- Needed: a filler for the gap where a hot exhaust pipe leaves a cabinet through its end panel. 100 a year.
- The panel is 1.5 mm sheet with a 132 mm hole, centred on the pipe.
- The pipe is 4 in stock, 113.5 to 115.1 mm outside. The part is fixed to it and travels with it.
- As it warms to 200 °C, the pipe moves 1.8 mm outwards through the panel. The part must not touch the panel, and must still fill the hole at both ends of that travel.
- The panel is drawn off along the pipe, over a 130 mm flange, with the part in place.
- The pipe is stainless steel 316L. The surroundings are dry, indoors.
- No gap may admit a 12 mm test finger.

A flat ring, 128 mm outside, leaves 2 mm all round in the 132 mm hole. It is smaller than the 130 mm flange, so a panel that clears the flange clears the ring too.

It is 5 mm thick. The panel's 1.5 mm and the pipe's 1.8 mm of travel need 3.3 mm, so a ring that is flush with the panel's outer face when cold still fills the hole when hot.

Pipe stock varies by 1.6 mm in diameter, and a closed ring would either jam or hang loose. I cut the bore at 114.5 mm and slit the ring by 3.5 mm. Closing on the smallest pipe takes up π × (114.5 − 113.5) = 3.1 mm of the slit; on the largest pipe it springs open by 1.9 mm. Even then the slit is far too narrow for the finger.

The ring is laser-cut from 316L plate, the pipe's own alloy, and TIG welded to it. A flat profile needs no other shaping than tumbling its edges.

CAD program (build123d, mm):

```python
"""Outlet ring. Fills the outlet panel's hole, and moves in it as the pipe grows. It is slit, so that it closes on any pipe from 113.5 to 115.1 across."""

from build123d import *

PIPE_D = 114.3
PIPE_R = PIPE_D / 2
OUTLET_RING_D = 128
OUTLET_RING_SLIT = 3.5
WELD_GAP = 0.1
MOUTH_T = 5
CUT = Mode.SUBTRACT

with BuildPart() as ring:
    with BuildSketch():
        Circle(OUTLET_RING_D / 2)
        Circle(PIPE_R + WELD_GAP, mode=CUT)
        Rectangle(OUTLET_RING_SLIT, OUTLET_RING_D, align=(Align.CENTER, Align.MAX), mode=CUT)
    extrude(amount=MOUTH_T)

result = ring.part
```
